A 4 mm plastic stem comes out of the rear face of a post and moves 3 mm whenever a wafer cassette is set down. It needs a cap that does two jobs: keep the stem from being pushed out forward by its spring (0.36 N), and push the stainless 304 blade of a hanging flag.

With the stem at rest, the cap bears on the post's rear face around a 4.2 mm hole, and the stem stands 7 mm out of that face. The stem has a 1.5 mm cross hole, 3 from the face, for a spring pin 10 long. The flag's flat blade is 11 mm from the face. It pivots 36 mm below the stem's axis, so it leans up to 5° as it is pushed; the push is up to 1.5 N. The post's nearest edge is 6.5 from the stem's axis.

300 a year, for vacuum, with no grease.

The cap slides against a steel blade that changes its angle, so its end is a hemisphere of radius 6: contact stays on a smooth curve through the 5° lean. The cap is PEEK, which runs dry on steel. Stainless 304 would not do: the blade is 304 too, and the two are prone to gall and shed particles when they slide dry, above all in vacuum. Polish does not prevent it.

Diameter 12 stays inside the post's edge and gives a broad flat ring around the 4.2 hole, which stops the stem's forward travel. The length is 11, to meet the blade at rest: 5 of cylinder and 6 of dome.

The bore is 4.1 in diameter and 7.5 deep, so the 7 mm stem never bottoms and the flat face always seats first. The 1.5 cross hole lies 3 from that face, in the cylinder. The 10 mm spring pin ends 1 below the surface on each side, where it cannot catch.

The cap is drilled and parted off the bar, then domed. The cross hole is drilled in a jig.

CAD program (build123d, mm):

```python
"""Pin cap, of PEEK: it slides dry on the flag's stainless blade."""

from build123d import *

EDGE = 0.5
SENSE_STEM_D = 4
CAP_D, CAP_L = 12, 11
CAP_BORE, CAP_GRIP = SENSE_STEM_D + 0.1, 7  # the stem reaches so far into the cap
CAP_PIN_D = 1.5
CAP_PIN_AT = 3
ABOVE = (Align.CENTER, Align.CENTER, Align.MIN)
BELOW = (Align.CENTER, Align.CENTER, Align.MAX)
X, Y, Z = Vector(1, 0, 0), Vector(0, 1, 0), Vector(0, 0, 1)


def facing(way, *at):
    """A place whose z axis points that way."""
    return Plane(origin=Vector(*at), x_dir=Y if abs(way.X) > 0.99 else Z.cross(way) if abs(way.Z) < 0.99 else X, z_dir=way).location


def bore(d, depth):
    Cylinder(d / 2, depth, align=BELOW, mode=Mode.SUBTRACT)


with BuildPart() as cap:
    Cylinder(CAP_D / 2, CAP_L - CAP_D / 2, align=ABOVE)
    with Locations((0, 0, CAP_L - CAP_D / 2)):
        Sphere(CAP_D / 2, arc_size1=0, align=ABOVE)
    with Locations(facing(-Z, 0, 0, 0)):
        bore(CAP_BORE, CAP_GRIP + EDGE)
    with Locations(facing(X, 0, 0, CAP_PIN_AT)):
        Hole(CAP_PIN_D / 2)

result = cap.part
```
